After a battery cell has been filled, its fill hole must be plugged, so that a metal cap can be welded over it with no electrolyte creeping into the weld. The hole is 3 mm across and 1.1 mm long, and starts at the floor of a pocket 5.2 mm across and 0.8 mm deep, which the cap closes; below, a plastic baffle lies 3.6 mm under the pocket's floor. The plug is pushed in from above, must not fall through, and stays for life in contact with LiPF6 in carbonates at 0 to 45 °C, one million times a year.

Sealing a plain hole with a push fit calls for rubber, and I choose fluororubber for the electrolyte. The pin is compression-moulded, parted at its top face, so that no flash lies on the sealing length.

Its free diameter is 3.7 mm, which the hole squeezes by 0.7 / 3.7 = 19%. Below its head it is 3 mm long, so its full diameter runs right through the 1.1 mm hole. The squeezed rubber keeps its volume, so the pin grows longer there by up to 1.1 × (1 − 3² / 3.7²) = 0.38 mm, and the tip still ends 3.6 − 3 − 0.38 = 0.2 mm above the baffle. A 0.6 mm chamfer narrows the tip to 2.5 mm, so it finds the 3 mm hole by itself.

A head 4.4 mm across and 0.5 mm thick stops the pin on the pocket's floor. It leaves 0.3 mm under the cap, so the rubber does not touch the cap while that is welded. Once the cap is on, the pin cannot come out either.

The part in OpenSCAD (millimetres):

```openscad
// Fill pin. At its free diameter. The head stops it going in, the cap coming out.

$fn = 96;

pin_d = 3.7;  // 19% squeeze
pin_l = 3;
pin_lead = 0.6;
pin_head_d = 4.4;
pin_head_h = 0.5;

module pin() {
    rotate_extrude()
        polygon([
            [0, -pin_l],
            [pin_d / 2 - pin_lead, -pin_l],
            [pin_d / 2, -pin_l + pin_lead],
            [pin_d / 2, 0],
            [pin_head_d / 2, 0],
            [pin_head_d / 2, pin_head_h],
            [0, pin_head_h]
        ]);
}

pin();
```
